Each carton cart shows a job card in a plastic holder beside its front post, and the holder needs something to sit on. Measured rearward from the post's back face and down from the underside of the cart's deck, the holder's two M4 screws are at 31 and 105 mm back and 158 mm down, and the holder itself covers 14 to 122 mm back and 102 to 214 mm down. Its seat must be level with the post's outer face, which a round rail also touches just below the deck. Staff push cards in and out all day and cartons knock against it, the cart is washed down with damp cloths, and ten a year are enough.

A flat seat level with the post calls for a flat plate. I take 2 mm 304, laser-cut and tumbled, and weld it to the post and to the rail, so no bracket or bend is needed.

It is 114 mm wide and 208 mm high. The whole height of one edge lies against the post, and the top reaches the deck's underside, where the rail holds it as well. Held along two edges, it does not flap when a card is pushed in.

The free edge stops 9 mm past the outer screw, and the lower edge 50 mm below both. The holder overlaps the plate by 8 mm at the side and 6 mm at the bottom, so the plate's free corner is hidden behind plastic and no sleeve catches on it.

Two 4.5 mm holes take the M4 screws, with nuts behind, because 2 mm is thin for a thread that is knocked daily.

The part in FreeCAD (millimetres):

```python
"""Tag plate, seen from outside the cart: x runs rearward and y up from the floor. The post's back face is at x = 288, the deck's underside at y = 476."""

import FreeCAD as App
import Part
from FreeCAD import Vector

CART_TUBE = 20
CART_POST_X = (278, 660, 1022)
CART_DECK_Z = 478
CART_DECK_T = 2
CART_TOP = CART_DECK_Z - CART_DECK_T
TAG_PLATE_W, TAG_PLATE_LOW, TAG_PLATE_T = 114, 268, 2
TAG_X = 356
TAG_LOW = 262
TAG_HOLDER = (108, 112, 16)
TAG_SCREWS = (-37, 37)
CLEAR = {3: 3.4, 4: 4.5, 5: 5.5, 6: 6.6, 8: 9, 10: 11}


def holes(shape, d, *places):
    """Round holes through the plate at hand."""
    return shape.cut([Part.makeCylinder(d / 2, TAG_PLATE_T + 2, Vector(x, y, -1)) for x, y in places])


TAG_SCREW_Z = TAG_LOW + TAG_HOLDER[1] / 2

front = CART_POST_X[0] + CART_TUBE / 2
plate = Part.makeBox(TAG_PLATE_W, CART_TOP - TAG_PLATE_LOW, TAG_PLATE_T, Vector(front, TAG_PLATE_LOW, 0))
plate = holes(plate, CLEAR[4], *[(TAG_X + x, TAG_SCREW_Z) for x in TAG_SCREWS])

result = plate
Part.show(result)
```
